- When power fails, this part rises into a spoked disc on a robot's motor shaft and stops it.
- Datum: mouth of its guide bore, z = 0. The bore is 9 mm across and 9.2 mm deep, with a flat floor.
- Disc: 2 mm thick, from z = 0.5 to 2.5. Its spoke tips end 2.5 mm short of the bore's axis.
- A coil spring, 5 mm outside and 14.5 mm long when free, stands on the floor and lifts the part with 2 to 3 N.
- Under power a 2.5 mm rod holds it down from above, on the axis, with its tip at z = 4. The rod retreats 2.5 mm.
- A spoke strikes sideways with up to 2.6 N m at 27 mm: about 100 N.
- Dry and warm. 24,000 a year.

Small, round and wanted 24,000 times a year, the catch suits cold heading. One blow extrudes the stem and a second sinks the hollow. C10C flows well and can then be case-hardened against the spokes' blows. The body is ground to 8.95 mm to slide in its bore.

Held down, the body lies flush with the bore's mouth, 0.5 mm under the disc. Released, it rises 2.5 mm and covers the disc's whole thickness. Of its 8.5 mm length, 6 mm then stays in the bore to take the 100 N.

The body overlaps the spokes by 2 mm. The stem has to stand beside them while they turn, so it is only 4 mm across and clears their tips by 0.5 mm. It is 4 mm long, to meet the rod.

The spring needs more length than the space under the body offers. A hollow, 5.5 mm wide and 6 mm deep, takes it in.

The model, in CadQuery:

```python
"""Brake catch. Its body runs in the housing and rises between the star's spokes; the solenoid's plunger only pushes on its stem."""

import math
import cadquery as cq

EDGE = 0.3
SLIP = 0.025
CATCH = dict(body=4.5, length=8.5, hollow=2.75, hollow_depth=6, stem=2, stem_length=4)


def chamfered(corners):
    """The points of an outline; a corner's third number is its chamfer."""
    points = []
    for before, here, after in zip(corners[-1:] + corners, corners, corners[1:] + corners[:1]):
        if len(here) == 2:
            points.append(here)
            continue
        for other in (before, after):
            share = here[2] / math.dist(here[:2], other[:2])
            points.append(tuple(a + (b - a) * share for a, b in zip(here[:2], other)))
    return points


def catch_section():
    c, body, hollow = CATCH, CATCH["body"] - SLIP, CATCH["hollow_depth"] - CATCH["length"]
    return [
        (0, hollow),
        (c["hollow"], hollow, 0.2),
        (c["hollow"], -c["length"]),
        (body, -c["length"], EDGE),
        (body, 0),
        (c["stem"], 0, EDGE),
        (c["stem"], c["stem_length"], EDGE),
        (0, c["stem_length"]),
    ]


corners = catch_section()

result = (
    cq.Workplane("XZ")
    .polyline(chamfered(corners))
    .close()
    .revolve(360, (0, 0, 0), (0, 1, 0))
)
```
